- Body of a robot's left hand, which holds a bottle and carries up to 1.5 kg.
- Datum: wrist axis; z to the fingertips, y to the back of the hand, x toward the little finger.
- Wrist bracket: face at z 34, M4 screws at x ±12.
- Four finger units: feet on plane y −8, M3 screws at x −43, −13, 17, 47 and z 75, 97. They reach back to z 70 and up to y 13; the first reaches x −56.5.
- Thumb unit: foot on plane z 59 from below, M3 screws at x −49, y −5 and 6. It needs the room below x −35.
- Circuit board, 68 x 16 mm, with two M3 screws 59 mm apart on its long centre line, kept from spilt drink; its 4.5 mm cable enters at x −22.5, y 4. Each unit has a 1.5 mm lead to it.
- A flat cover closes the back.
- Each digit reacts 0.8 N m.
- 20 a year.

Five digit units, a board and the wrist all need threads and faces in fixed places, so I mill the palm as one tray from a 6061 block in two set-ups.

Its floor is 4.5 mm thick, enough for the M3 threads of fingers and board. The sides are 5 mm, which makes 124 mm overall and leaves 0.5 mm beside the first finger unit. The back edge stands at y 17, 4 mm above the units, so their leads can cross under the cover.

A 4.5 mm rib splits the tray. Above it the finger units lie in a pocket open toward the fingertips. Below it the board has its own walled compartment, and the leads enter through a small notch that can be sealed. The same rib takes the thumb's screws from below, where the corner of the palm is cut away for it.

The heel is 6 mm thick for the wrist's M4 threads, with a 7.5 mm hole for a bush round the cable.

The part in OpenSCAD (millimetres):

```openscad
// Left palm.

$fn = 96;
eps = 0.01;

PITCH = 0.45;  // of an M2.5 thread
SWING_RISE = 34;
SWING_SCREW = 12;
PALM_HALF = 62;
PALM_END = 106;
PALM_FACE = -12.5;
PALM_BACK = 17;
PALM_WALL = 5;
PALM_CORNER = 4.5;
HEEL_CORNER = 4;
HEEL_T = 6;
PALM_RIB = 4.5;
KNUCKLE_Z = 118;
FINGER_X = [-37, -7, 23, 53];
THUMB_Y = -37;
THUMB_Z = 51;
THUMB_X = -55;
THUMB_NOTCH = -32;
NOTCH_WALL = 3;
COVER_SCREWS = [
    for (p = [[17, SWING_RISE + HEEL_T / 2], [PALM_HALF - PALM_WALL / 2, 98]], s = [1, -1])
        [s * p.x, p.y]
];
FRAME_BACK = -9.5;
FRAME_THICK = 7;
FRAME_FOOT = 8;
FINGER_SCREWS = [-21, -43];
THUMB_SCREWS = [-32, -43];
ACTUATOR_T = 10;
HAND_BOARD_HOLES = [-29.5, 29.5];
HAND_CABLE = [-22.5, 4];
LEAD_NOTCH = [6, 4];
HEEL_BUSH = [4.8, 7.5];  // its bore, and its hole
FAR = 500;

PALM_FLOOR = -FRAME_FOOT;
HEEL_Z = SWING_RISE + HEEL_T;
RIB_Z = THUMB_Z + FRAME_FOOT;
FRAME_MID = FRAME_BACK + FRAME_THICK / 2;
ACTUATOR_MID = FRAME_BACK - ACTUATOR_T / 2;

// The closed compartment beside the thumb, between heel and rib: the x of its middle, and its width.
near = THUMB_NOTCH + NOTCH_WALL;
far = PALM_HALF - PALM_WALL;
middle = (near + far) / 2;
wide = far - near;

// In the rib: the leads' way in to the board, and the thumb's way to join them.
lead_notches = [0, THUMB_X - ACTUATOR_MID];

// A rounded rectangle that stands on the middle of its low side.
module rounded(width, height, r) {
    translate([r - width / 2, r])
        offset(r = r)
            square([width - 2 * r, height - 2 * r]);
}

// An x-z profile, extruded from y towards the palm's face.
module from_back(y, depth) {
    translate([0, y, 0])
        rotate([90, 0, 0])
            linear_extrude(depth)
                children();
}

module outline() {
    difference() {
        hull() {
            for (s = [1, -1])
                translate([s * (PALM_HALF - HEEL_CORNER), SWING_RISE + HEEL_CORNER])
                    circle(HEEL_CORNER);
            translate([-PALM_HALF, PALM_END - 1])
                square([2 * PALM_HALF, 1]);
        }
        translate([THUMB_NOTCH - PALM_HALF / 2, RIB_Z - PALM_HALF])
            rounded(PALM_HALF, PALM_HALF, PALM_CORNER);
    }
}

module rooms() {
    translate([0, RIB_Z + PALM_RIB])
        rounded(2 * (PALM_HALF - PALM_WALL), FAR, PALM_CORNER);
    translate([middle, HEEL_Z])
        rounded(wide, RIB_Z - HEEL_Z, PALM_CORNER);
}

// A hole through the palm's floor.
module floor_hole(x, z, d) {
    translate([x, PALM_FLOOR + eps, z])
        rotate([90, 0, 0])
            cylinder(d = d, h = FAR);
}

// A blind thread, with the tap drill three pitches deeper.
module tap(d, depth) {
    core = (d - PITCH) / 2;
    end = depth + 3 * PITCH;
    rotate_extrude()
        polygon([
            [0, -eps], [d / 2, -eps], [d / 2, depth],
            [core, depth], [core, end], [0, end + 0.6 * core]
        ]);
}

difference() {
    from_back(PALM_BACK, PALM_BACK - PALM_FACE)
        outline();
    from_back(PALM_BACK + eps, PALM_BACK - PALM_FLOOR + eps)
        rooms();

    for (x = lead_notches)
        translate([x - LEAD_NOTCH.x / 2, PALM_BACK - LEAD_NOTCH.y, RIB_Z - 1])
            cube([LEAD_NOTCH.x, LEAD_NOTCH.y + eps, PALM_RIB + 2]);

    // finger frames
    for (x = FINGER_X, z = FINGER_SCREWS)
        floor_hole(x + FRAME_MID, KNUCKLE_Z + z, 3);

    // hand board
    for (x = HAND_BOARD_HOLES)
        floor_hole(middle + x, (HEEL_Z + RIB_Z) / 2, 3);

    // thumb frame
    for (z = THUMB_SCREWS)
        translate([THUMB_X - FRAME_MID, THUMB_Y - z, RIB_Z - eps])
            cylinder(d = 3, h = PALM_RIB + 2 * eps);

    // heel: swing screws and cable bush
    for (s = [1, -1])
        translate([s * SWING_SCREW, 0, SWING_RISE - eps])
            cylinder(d = 4, h = HEEL_T + 2 * eps);
    translate([HAND_CABLE.x, HAND_CABLE.y, SWING_RISE - eps])
        cylinder(d = HEEL_BUSH[1], h = HEEL_T + PALM_CORNER + eps);

    // cover screws
    for (p = COVER_SCREWS)
        translate([p.x, PALM_BACK, p.y])
            rotate([90, 0, 0])
                tap(2.5, 6);
}
```
